A motor-driven screw lowers the head of our rotary evaporator on a carriage that slides along two vertical 12 mm guide rods. If the lower limit switch fails, something solid must stop the carriage with its underside 58 mm above the column's foot. That is this part's only job.

It works round one rod, between the foot's flat top and the carriage. A bearing bush, 16 mm outside, is pressed into the carriage round the rod and ends flush with its underside. The stop must not push it out.

The motor is rated at 0.6 N m, at 300 rpm. Stalled, a DC motor gives several times its rated torque; here the supply, 108 W for a 24 W motor, holds it to about five times, or 3 N m. The screw turns that into 3000 / (6.35 × tan 8.6°) = 3,120 N. With 100 N of weight on the carriage, allow 3,220 N.

A space 24 mm across is free round the rod. It is dry and indoors, with some grease. One per machine, 1,500 a year.

A plain length of tube over the guide rod does the job, because the rod keeps it in place and the foot carries it. It is sawn to 58 mm from aluminium 6063-T6 tube and needs no other work.

The bore is 13 mm, so it slips over the 12 mm rod with 0.5 mm to spare all round and does not rub on the running surface. The outside is 18 mm. That is 2 mm more than the bush, so the tube also meets the carriage itself and cannot drive the bush up out of its seat.

The section is π / 4 × (18² − 13²) = 122 mm², and 3,220 N on it gives 3220 / 122 = 26 MPa. If the bush gives way, the rim outside it bears alone: π / 4 × (18² − 16²) = 53 mm², at about 60 MPa. 6063-T6 yields at about 170 MPa, so the wall follows from the rod and the bush and not from strength.

CAD program (OpenSCAD, mm):

```openscad
// Stop tube, about the guide rod's axis. Heights count from the bench: the foot's top is at 181.

$fn = 96;

TOP = 166;
BASE_T = 5;
BASE_PLUG = 10;
LIFT_DOWN = -17;
CARRIAGE_Z = 256;
STOP_TUBE = [13, 18];
STOP_TUBE_Z = TOP + BASE_T + BASE_PLUG;  // it stands on the foot

eps = 0.01;


module ring(bore, d, z0, z1) {
    translate([0, 0, z0])
        difference() {
            cylinder(d = d, h = z1 - z0);
            translate([0, 0, -eps])
                cylinder(d = bore, h = z1 - z0 + 2 * eps);
        }
}


ring(STOP_TUBE[0], STOP_TUBE[1], STOP_TUBE_Z, CARRIAGE_Z + LIFT_DOWN);
```
